In each pole of a motor contactor, one loose bar closes the circuit between two fixed contacts. Design that bar. Positions are from its centre.

- 50 A continuous, at no more than 3.5 A/mm².
- Fixed contact tips lie at ±13 along the bar. Matching tips, 8 diameter, are brazed under it.
- A plastic carrier tower, 10 deep along the bar, holds it in a window 8.4 wide. From 4.1 above the sill the window widens to 11, and the bar is put in there from the side.
- The bar must not slide out lengthwise, yet must be free to tilt.
- A spring of 7.5 diameter presses on its middle: 8 N open, 14 N closed.
- Arc chutes begin at ±19. Ribs beside them leave 12.3 of width.
- 60,000 a year.

The bar has to conduct well, take a brazed tip at each end and locate itself without a fastener. Flat copper, blanked and silver plated, does this in one press operation.

It is 35 × 10.5 × 2 mm. The length covers the tips with 0.5 mm to spare and stays 1.5 mm clear of each chute. The width passes the 11 mm upper window.

Two notches, 1.25 mm deep and 10.6 mm long, narrow the middle to 8 mm. Lowered into the 8.4 mm window, the bar straddles the 10 mm tower with 0.3 mm of play at each end, so it can tilt but not slide out.

The neck decides the thickness: 8 × 2 = 16 mm², and 50 / 16 = 3.1 A/mm². Bending is slight. Half of 14 N at 13 mm is 91 N mm, or 17 N/mm² in the neck.

CAD program (CadQuery, mm):

```python
"""Main bridge."""

import cadquery as cq

PLAY = 0.2
MAIN_BRIDGE = (10.5, 35, 8, 2)
TOWER = (15, 10)
SIDES = (1, -1)


def bridge(width, length, neck, thickness):
    notches = (
        cq.Workplane("XY")
        .pushPoints([(s * (neck / 2 + 2), 0) for s in SIDES])
        .rect(4, TOWER[1] + 3 * PLAY)
        .extrude(thickness)
        .edges("|Z")
        .fillet(0.5)
    )
    return (
        cq.Workplane("XY")
        .rect(width, length)
        .extrude(thickness)
        .edges("|Z")
        .fillet(1.5)
        .cut(notches)
    )


result = bridge(*MAIN_BRIDGE)
```
